The left elbow of this robot doesn't bend, but it should look like a ball joint. The ball comes as two halves, and yours is the outer one. Datum: the ball's centre; x outward, f forward, z up.

The inner half meets yours at x 0 and has a radius of 14.2. A strap from the shoulder ends on a 14.4 mm radius.

The forearm starts at f 1.2 and runs forward. Its outer face is at x 7.5, leaning out 12° toward the bottom; it spans z 7.6 to −8 there and 6.4 to −14.3 at f 14. Its top falls toward the body by about 16°, with a slight swell. The upper arm comes from behind and above at 39°, 17 mm wide, round-ended about the centre, with its outer face at x 4.5, leaning like the forearm's. About 9 mm from the centre, toward the shoulder, that face drops: to x 0.5 at 11.3 mm, then gently past x 0 at 13.5 mm.

A round socket runs along x through the centre: 3.74 mm at x −3, widening outward by 0.75° a side. Its wall ends at x 2; farther out, the forearm's end is only notched to let a peg pass. Hands may push with 30 N. 10,000 a year.

With nothing to move, the cap is a thin half ball that sits over the two arm sections. I make it in ABS, 1.8 mm thick, with the 14.2 mm radius that the other half and the strap require.

Its edge stops 0.05 mm short of the middle plane, so the halves meet in a fine seam even if one is slightly full. The cut-outs follow the forearm and the sides of the upper arm with 0.2 mm of room where they are deepest. All of them open toward the inner half, so the cap can leave a simple two-part mould along x. Their sides widen by 1° toward the seam: if they followed the arm, which narrows by about 1° that way, they would catch the core by up to 0.1 mm. So the room grows to nearly 0.4 mm beside the upper arm and 0.6 mm under the forearm at the seam. Above the forearm it grows to about 1.2 mm, because the forearm's top falls toward the body.

One central peg locates it. It is 3.65 mm across at its tip, at x −3, and tapers like the socket with about 0.09 mm of play. It runs out to the dome, and cement along the 5 mm that lie in the socket holds the cap on. That is some 58 mm², so a pull of 30 N loads it by only 0.5 N/mm².

A solid peg would be 4 mm thick where it meets the 1.8 mm dome, and a sink mark would show in the middle of the ball. So the peg is cored from its tip to x 12.4, the dome's inner face, by a hole that narrows from 2.4 to 2 mm. That leaves a wall of 1 mm at the dome. At x 2, where the socket ends, the peg still has 7 mm², which a pull of 30 N loads by some 4 N/mm².

The model, in FreeCAD:

```python
"""Left outer elbow cap: the half of the elbow ball that way = 1 gives.

The origin lies on the shoulder's axis, in the robot's middle plane; x runs outward, y back and z up.
The ball's centre is at ELBOW, and the brief's f is -y from there.
"""

import math
import FreeCAD as App
import Part
from FreeCAD import Vector

X, Y, Z = Vector(1, 0, 0), Vector(0, 1, 0), Vector(0, 0, 1)
FAR = 200
GAP = 0.2
DRAFT, PIN_DRAFT = 1.0, 0.75  # upright faces lean by these
ELBOW, ELBOW_R, ELBOW_PEG = Vector(98, -25.8, -21), 14.2, 3.5  # the ball is two caps with a seam
LINK_W = 17
LINK_RIM = [(-12, 90.7), (22, 98.5), (28, 106)]
ARM_FACE, ARM_ROLL, COVER_T = 101, 12, 3  # the forearm's outer face: x at the shoulder's height, and its lean
ROOT, WRIST = (-27, 16.5, -13.4, -29), (-84, 24, -18.8, -57)  # y, thickness, top, bottom


def tan(degrees):
    return math.tan(math.radians(degrees))


def peg(start, way, length, d, draft):
    """A round post or cored hole, d across at its start, that widens along way by its draft."""
    return Part.makeCone(d / 2, d / 2 + length * tan(draft), length, start, way)


def ball(centre, r):
    return Part.makeSphere(r, centre, X, -90, 90, 360)


LINK_WAY = Vector(0, ELBOW.y, ELBOW.z).normalize()
LINK_LENGTH = math.hypot(ELBOW.y, ELBOW.z)
LINK_ACROSS = LINK_WAY.cross(X)


def on_face(y, z, depth=0.0):
    """The point that lies so deep under the forearm's outer face."""
    return Vector(ARM_FACE - z * tan(ARM_ROLL) - depth, y, z)


def rounded(points, r):
    """A closed outline through the points, with its corners rounded by r."""
    corners = []
    for i, p in enumerate(points):
        u = (points[i - 1] - p).normalize()
        v = (points[(i + 1) % len(points)] - p).normalize()
        half = u.getAngle(v) / 2
        reach = r / math.tan(half)
        middle = p + (u + v).normalize() * (r / math.sin(half) - r)
        corners.append((p + u * reach, middle, p + v * reach))
    edges = []
    for i, (start, middle, end) in enumerate(corners):
        edges.append(Part.Arc(start, middle, end).toShape())
        edges.append(Part.makeLine(end, corners[(i + 1) % len(corners)][0]))
    return Part.Wire(edges)


def arm_section(y, outer, inner, top, bottom, corner, slope=-0.02, rise=-0.02):
    """A leaning four-sided section between two depths; its top falls toward the body by slope, and its bottom rises by rise."""
    return rounded([
        on_face(y, top - slope * outer, outer),
        on_face(y, bottom + rise * outer, outer),
        on_face(y, bottom + rise * inner, inner),
        on_face(y, top - slope * inner, inner),
    ], corner)


def forearm(inset=0.0):
    """The forearm as a solid, whose top and bottom spread toward the body as draft for the core."""
    ends = []
    for share in (inset / (ROOT[0] - WRIST[0]), 1.05):
        y, thick, top, bottom = (a + (b - a) * share for a, b in zip(ROOT, WRIST))
        ends.append(arm_section(y, inset, thick - inset, top - inset * 0.85, bottom + inset * 1.15, 3 - inset))
    return Part.makeLoft(ends, True, True)


def over_link(lift=0.0):
    """All that lies outside the upper arm's rim."""
    outline = [(s, x + lift) for s, x in LINK_RIM] + [(LINK_RIM[-1][0], 130), (LINK_RIM[0][0], 130)]
    points = [LINK_WAY * s + X * x - LINK_ACROSS * LINK_W for s, x in outline]
    return Part.Face(Part.makePolygon(points + points[:1])).extrude(LINK_ACROSS * (2 * LINK_W))


def link_slot(x, r):
    """The upper arm's outline at x, from shoulder to elbow, with ends of radius r."""
    shoulder = X * x
    elbow = shoulder + LINK_WAY * LINK_LENGTH
    along, across = LINK_WAY * r, LINK_ACROSS * r
    return Part.Wire([
        Part.makeLine(shoulder + across, elbow + across),
        Part.Arc(elbow + across, elbow + along, elbow - across).toShape(),
        Part.makeLine(elbow - across, shoulder - across),
        Part.Arc(shoulder - across, shoulder - along, shoulder + across).toShape(),
    ])


def link_room():
    """What the outer cap leaves free for the upper arm, open toward the body. Its sides widen that way."""
    r = (LINK_W + 0.5) / 2 + GAP
    start, length = ELBOW.x - 2, 40
    slot = Part.makeLoft([link_slot(start, r), link_slot(start + length, r - length * tan(DRAFT))], True, True)
    return slot.cut(over_link(0.1))


def elbow_room():
    """What the elbow cap leaves free for the arm, open toward the other cap."""
    cover = Part.makeBox(FAR, 2 * FAR, 2 * FAR, Vector(0, -FAR, -FAR))
    place = App.Placement(on_face(0, 0, COVER_T - 0.1), App.Rotation(Y, -ARM_ROLL))
    return [link_room().cut(cover.transformed(place.toMatrix())), forearm(-GAP)]


inner_side = Part.makeBox(20.05, 2 * FAR, 2 * FAR, Vector(ELBOW.x - 20, -FAR, -FAR))

cap = ball(ELBOW, ELBOW_R)
for room in [ball(ELBOW, ELBOW_R - 1.8), inner_side] + elbow_room():
    cap = cap.cut(room)
cap = cap.fuse(peg(ELBOW - X * 3, X, ELBOW_R + 2, ELBOW_PEG + 0.15, PIN_DRAFT)).removeSplitter()
cap = cap.cut(peg(ELBOW + X * (ELBOW_R - 1.8), -X, ELBOW_R + 2, 2, PIN_DRAFT))  # cores the peg, so that the dome shows no sink mark

result = cap.removeSplitter()
Part.show(result)
```
